Between the motor and the main brush of a floor robot sits one idler that takes the belt and passes the torque on to a gear. Please design it as one piece.

It turns on a fixed 3 mm steel pin. Heights count from the floor of the drive case; the cover closes it at 9.9.

- Belt: GT2, 2 mm pitch, 4 mm wide, middle at 7.5, from a 12-tooth pulley 23.8 mm away. Ratio 3:1. The cover guides its outer edge.
- Gear: acetal, 26 teeth, module 0.8, 20 degrees, shift -0.35, at 15.6 mm centres, between heights 0.6 and 4.3. Ratio 2:1.
- On that gear's axis a fixed post, 5.8 mm across, comes down from the cover to height 4.7.
- The case leaves a radius of 13.2 round the pin.

It runs at 2,600 rpm and carries 0.09 N m when the brush jams. Grease is allowed. Quantity: 100,000 a year.

The ratios set 36 belt teeth and a 13-tooth pinion. Stacked on one pin, the pinion lies below, from 0.2 to 4.6, and the belt above, up to 9.6.

A flange 0.8 mm thick separates them and guides the belt's inner edge. It is 24.4 mm across: 1 mm clear of the case, 0.5 clear of the post and 0.3 above the acetal gear. The cover does the work of a second flange, so the mould parts at this one.

A jam puts 0.09 / 0.0052 = 17 N on a tooth, about 23 MPa over the 3.7 mm mesh with a form factor of 0.25. Nylon stands that and wears well against acetal. The pinion is shifted by +0.35, which avoids undercut and keeps the centres.

A ring 3 mm deep is cored out of the pulley's outer face, so that rim and hub have walls of about 2 mm and cool evenly. The 3.1 mm bore runs on the pin over the full 9.4 mm.

The model, in build123d:

```python
"""Pulley gear."""

import math
from build123d import *

DRAFT = 0.6  # degrees, the default; every feature of this part is drawn without draft
SHIFT, BACKLASH = 0.35, 0.16  # in modules
ROLLER_STAGE = (0.8, 13, 26)
BELT_TEETH = (12, 36)
BELT_PITCH = 2
DRIVE_DEPTH = 9.9


def polar(r, angle, about=(0, 0)):
    return about[0] + r * math.cos(math.radians(angle)), about[1] + r * math.sin(math.radians(angle))


def discs(d, *centres):
    with BuildSketch() as sketch:
        with Locations(*centres or [(0, 0)]):
            Circle(d / 2)
    return sketch.sketch


def teeth(module, count, driven):
    """Involute teeth of 20 degrees. A pinion has a tooth on +X, a driven wheel a gap on -X."""
    shift, alpha = -SHIFT if driven else SHIFT, math.radians(20)
    pitch_r = module * count / 2
    base_r, root_r, tip_r = pitch_r * math.cos(alpha), pitch_r - module * (1.25 - shift), pitch_r + module * (0.95 + shift)
    involute = lambda a: math.tan(a) - a
    at_base = (math.pi / 2 + 2 * shift * math.tan(alpha) - BACKLASH / 2) / count + involute(alpha)
    half = lambda r: math.degrees(at_base - involute(math.acos(min(base_r / r, 1))))
    flank_r = root_r, (root_r + tip_r) / 2, tip_r
    edges, step = [], 360 / count
    for k in range(count):
        a = k * step + (180 + step / 2) * driven
        rising, falling = [polar(r, a - half(r)) for r in flank_r], [polar(r, a + half(r)) for r in reversed(flank_r)]
        edges += [Edge.make_three_point_arc(*rising), Edge.make_line(rising[-1], falling[0]), Edge.make_three_point_arc(*falling)]
        edges.append(Edge.make_line(falling[-1], polar(root_r, a + step - half(root_r))))
    return Sketch([Face(Wire(edges))])


def pulley_r(count):
    """The outside radius of a 2GT pulley."""
    return count * BELT_PITCH / math.pi / 2 - 0.25


def pulley_teeth(count):
    return discs(2 * pulley_r(count)) - discs(1.15, *(polar(pulley_r(count) - 0.2, k * 360 / count) for k in range(count)))


def prism(sketch, z0, z1, draft=DRAFT, on=Plane.XY):
    """A sketch extruded from z0 to z1 over a plane; it narrows toward z1 by the draft."""
    solids = []
    for face in sketch.faces():
        solid = extrude(face if face.normal_at().Z > 0 else -face, abs(z1 - z0), taper=draft, mode=Mode.PRIVATE).solid()
        solids.append(on.offset(z0).location * (solid if solid.center().Z * (z1 - z0) > 0 else solid.mirror(Plane.XY)))
    return Part(solids)


def pad(sketch, z0, z1, draft=DRAFT, on=Plane.XY):
    add(prism(sketch, z0, z1, draft, on).solids())


def pocket(sketch, z0, z1, draft=DRAFT, on=Plane.XY):
    add(prism(sketch, z0, z1, draft, on).solids(), mode=Mode.SUBTRACT)


def plate(sketch, z0, z1, on=Plane.XY):
    pad(sketch, z0, z1, 0, on)


def pierce(sketch, z0, z1, on=Plane.XY):
    pocket(sketch, z0, z1, 0, on)


BELT_Z = 5.6, 9.4

with BuildPart() as gear:
    plate(teeth(*ROLLER_STAGE[:2], False), 0.2, BELT_Z[0] - 1)
    plate(discs(2 * pulley_r(BELT_TEETH[1]) + 2), BELT_Z[0] - 1, BELT_Z[0] - 0.2)
    plate(pulley_teeth(BELT_TEETH[1]), BELT_Z[0] - 0.2, BELT_Z[1] + 0.2)
    pierce(discs(17.5) - discs(7), BELT_Z[1] + 0.2, BELT_Z[0] + 1)
    pierce(discs(3.1), 0, DRIVE_DEPTH)

result = gear.part
```
